On this model flying boat the fin carries the motor and tail, and passes through a soft foam wing. The joint needs reinforcing on the wing's top face.

Datum: centreline, x from the boat's nose, aft negative.

- Fin at the wing's surface: 8 mm wide at x -707, widening to 18 mm at x -713.6, then parallel past the wing's trailing edge at x -776.
- The fin is in place first, so the piece must come on from ahead.
- Ailerons begin 51 mm from the centreline.
- Sideways load from the fin at the wing's surface: 25 N, either way.
- The wing's foam stands about 0.2 MPa in shear.
- Spray; one per boat, 100 boats a year.

The job is to turn a sideways push at the fin into low shear over a wide patch of foam. A horseshoe of 1.5 mm plywood does this. It is open aft, so it slides on from ahead, and a bridge about 6 mm long joins its legs in front of the fin.

It is 74 mm long and grows from 34 mm wide in front to 56 mm at the trailing edge, well short of the ailerons. That leaves some 2,100 mm² of glue area, so 25 N makes 0.012 MPa, a small part of what the foam stands.

The slot follows the fin's tapered nose and has 0.1 mm each side for epoxy, so the plywood bears on the fin and not just on a fillet of glue. It is laser-cut and varnished.

CAD program (CadQuery, mm):

```python
"""Fin doubler."""

import math
import cadquery as cq

SHEET = 6
PLY = 1.5
STERN_X = -835
FIN_LE_X, FIN_SWEEP, FIN_CHAMFER = -707, 41, 5
FIN_HALF = 1.5 * SHEET
DOUBLER_X, DOUBLER_HALF = (-701, -775), (17, 28)


def cos(a):
    return math.cos(math.radians(a))


def both_sides(half):
    return [*half, *((x, -y) for x, y in reversed(half) if y)]


nose = FIN_LE_X + 0.2
slot = (
    cq.Workplane("XY")
    .polyline(both_sides([(nose, FIN_HALF - FIN_CHAMFER + 0.1), (nose - FIN_CHAMFER / cos(FIN_SWEEP), FIN_HALF + 0.1), (STERN_X, FIN_HALF + 0.1)]))
    .close()
    .extrude(PLY)
)
doubler = (
    cq.Workplane("XY")
    .polyline(both_sides(list(zip(DOUBLER_X, DOUBLER_HALF))))
    .close()
    .extrude(PLY)
    .cut(slot)
)

result = doubler
```
